- Job: keeps a hand-turned clamp screw from being pushed down through the floor of a rail clamp's base, and turns with it.
- Screw: plain Ø12 steel here, with a cross hole for a hardened 4 × 20 mm pin, which is pressed into the screw. The hole's axis is 6 mm above the bearing face.
- Bearing face: the flat top of a bronze bush, Ø12.05 bore, Ø22 outside.
- Load: 2.1 kN downward while the wheel is tightened by hand, a few turns at each mounting.
- Room: a chamber 34 mm wide and 36 mm high above the bearing face.
- Some cleaning fluid may find its way in. It isn't serviced.
- 150 a year.

All the load comes through one pin and leaves through one flat face, so this is a plain ring: Ø22 outside, to cover the bush's face, and 12 mm long, with the pin's hole at mid-length. That leaves 4 mm of metal between the hole and either end.

Within the 0.4 mm chamfers the face has about 224 mm², so 2.1 kN presses on the bronze with 9 MPa. The pin is in double shear, 2,100 / 25 = 84 MPa. It ends 1 mm below the skin on each side, so nothing sticks out as the collar turns.

The bore is 12.03 mm and slides onto the screw. I turn and bore it from 303 stainless bar and cross drill it: 303 cuts freely and stands the damp. The ring is the same from both ends, so it can't be fitted the wrong way up.

The part in CadQuery (millimetres):

```python
"""Thrust collar. z points up along the screw; the bearing face is at z = -210, as the bush's flange stands 2 mm above the floor."""

import cadquery as cq

PIN_FIT = 0.02
LEAD = 0.4
FLOOR_TOP = -212
SPINDLE = 12
CROSS_PIN = 4
COLLAR_PIN_Z = -204


def ring(bore, outside, z0, z1, edge=0.3):
    return (
        cq.Workplane("XY", origin=(0, 0, z0))
        .circle(outside / 2)
        .circle(bore / 2)
        .extrude(z1 - z0)
        .faces("|Z")
        .edges()
        .chamfer(edge)
    )


def cross_hole(z, r, fit=PIN_FIT):
    return (
        cq.Workplane("YZ", origin=(0, 0, z))
        .circle((CROSS_PIN + fit) / 2)
        .extrude(r + 1, both=True)
    )


def make_thrust_collar():
    collar = ring(SPINDLE + 0.03, 22, FLOOR_TOP + 2, COLLAR_PIN_Z + 6, LEAD)
    return collar.cut(cross_hole(COLLAR_PIN_Z, 11))


result = make_thrust_collar()
```
